One of two live buses in a 120/240 V load center, this part takes 100 A continuously from the main breaker to six of the twelve breaker stabs. Use x from the centre line, y from the box's lower end, z from the wall.

- Main breaker: its strap lands on an M6 stud, clinched into a 6 mm hole in this part, at x = 33.8, y = 406.5.
- Stabs: centred on x = 0, y = 107.3 to 361.3 at 50.8 mm pitch, 21 x 2.5 mm, tips at z = 39. They also take twin breakers.
- Base: deck at z = 14.5. Sprung catches, 7.6 x 15.6 mm, rise at x = 28.5, y = 111.5, 213.1, 314.7 and 365.5. Ledges at x = -9, z = 17.2 hold the far ends. A 4.2 mm peg stands at x = 28.5, y = 382.5.
- Neutral rail: near face x = 54, to be kept 12.7 mm away.
- Opposite bus: its strip starts at x = -17, and its fingers reach to x = 10.5 between this part's, with stabs at y = 132.7 to 386.7, midway between this part's. A rib of the base, up to z = 27.5, winds between the two buses; 19.1 mm through air is required.

The panel is closed, indoors and sold on price. We build 100,000 a year.

A flat strip with fingers carries the current and forms the stabs in one piece, so no riveted joint can heat up. It is stamped from 2.5 mm aluminium 1350 and tinned. Copper of the same section would weigh 3.3 times as much.

The strip is 23.5 mm wide. Beside an 8 mm catch window it keeps 15.5 x 2.5 = 38.8 mm², so 100 A gives 2.6 A/mm². Its outer edge at x = 40.5 stays 13.5 mm from the neutral rail.

Each finger crosses the centre line and turns up into a stab, with an inside radius of one thickness. A 2.6 mm relief separates the bend from the strip. A 1 mm bead stiffens the finger's root, and a 5 x 6 mm notch in the stab's top suits twins. The finger's far end hooks under the base's ledge.

The air gap is not met: from a stab's edge over the base's rib to the opposite bus is about 14 mm. That is 5 mm short, and the bus must not be made so. The facing edges cannot move outward far enough: they would need about 8 mm, which runs into the catch windows. Both buses need insulation: a 0.3 mm epoxy coat everywhere but on the stabs and at the stud. The nearest bare parts are then two stabs, 25.4 - 2.5 = 22.9 mm apart. To make room for the coat, the windows and the peg hole must grow by 0.6 mm, and the base's catches and ledges must rise by 0.6 mm. Beside a window the strip then keeps 14.9 x 2.5 = 37.3 mm², so 100 A gives 2.7 A/mm².

CAD program (CadQuery, mm):

```python
"""Right bus."""

import cadquery as cq

DECK = 14.5
PITCH = 25.4
ROWS = [386.7 - PITCH * i for i in range(12)]
SEAT = DECK + 13  # the height at which the branch breakers stand
BUS, BUS_X, BUS_TOP, BUS_STUD = 2.5, (17, 40.5), 415.5, (33.8, 406.5)
STAB, STAB_TOP, STAB_SHOULDER, STAB_NOTCH, RELIEF = 21, 39, SEAT - 0.5, (5, 6), 2.6
FINGER = [(17, 21.5, 10), (3, 10, 10), (-STAB / 2, 10, 1)]
WINDOW, WINDOW_X, WINDOW_RISE = (8, 18), 28.5, 4.2
BEAD, BEAD_AT, BEAD_ANGLE = (9.5, 3, 1), (14.8, 10.7), 30
PEG, PEG_Y = 4.5, 382.5


def outline(points):
    """A polygon; a third number rounds that corner."""
    sketch = cq.Sketch().polygon([p[:2] for p in points + points[:1]])
    for x, y, r in (p for p in points if p[2:]):
        sketch = sketch.vertices(cq.selectors.NearestToPointSelector((x, y, 0))).fillet(r).reset()
    return sketch


rows, (inner, outer) = ROWS[1::2], BUS_X
root, heel, notch = 1.5 * BUS, inner - RELIEF, STAB_NOTCH[0] / 2
plan = [(inner, rows[-1], 1), (outer, rows[-1], 1), (outer, BUS_TOP, 1), (inner, BUS_TOP, 1)]
for y in rows:
    finger = FINGER + [(-STAB / 2, root), (heel, root), (heel, root + 1.5, 1.2), (inner, root + 1.5, 1.2)]
    plan += [(x, y + rise, *r) for x, rise, *r in finger]
blade = [(-STAB / 2, DECK), (heel, DECK), (heel, STAB_SHOULDER, 1), (STAB / 2, STAB_SHOULDER, 1), (STAB / 2, STAB_TOP, 2), (notch, STAB_TOP, 1),
         (notch, STAB_TOP - STAB_NOTCH[1], 1), (-notch, STAB_TOP - STAB_NOTCH[1], 1), (-notch, STAB_TOP, 1), (-STAB / 2, STAB_TOP, 2)]
bend = [(root + 1, DECK), (root + 1, DECK + BUS), (BUS / 2, DECK + BUS, BUS), (BUS / 2, STAB_TOP),
        (-BUS / 2, STAB_TOP), (-BUS / 2, DECK, 2 * BUS)]

stab = (
    cq.Workplane("YZ").placeSketch(outline(bend)).extrude(inner, both=True)
    .intersect(cq.Workplane("XZ").placeSketch(outline(blade)).extrude(root, both=True))
)

bus = (
    cq.Workplane("XY", origin=(0, 0, DECK))
    .placeSketch(outline(plan)).extrude(BUS)
    .pushPoints([(WINDOW_X, y + WINDOW_RISE) for y in rows]).rect(*WINDOW).cutBlind(BUS)
    .pushPoints([(WINDOW_X, PEG_Y)]).circle(PEG / 2).cutBlind(BUS)
    .pushPoints([BUS_STUD]).circle(3).cutBlind(BUS)
)
for y in rows:
    bus = bus.union(stab.translate((0, y, 0)))

# a bead stiffens each finger's root
beads = (
    cq.Workplane("XY", origin=(0, 0, DECK))
    .pushPoints([(BEAD_AT[0], y + BEAD_AT[1]) for y in rows])
    .slot2D(BEAD[0] + 2 * BEAD[2], BEAD[1] + 2 * BEAD[2], BEAD_ANGLE)
    .extrude(BEAD[2], taper=45)
)

result = bus.union(beads.translate((0, 0, BUS))).cut(beads)
```
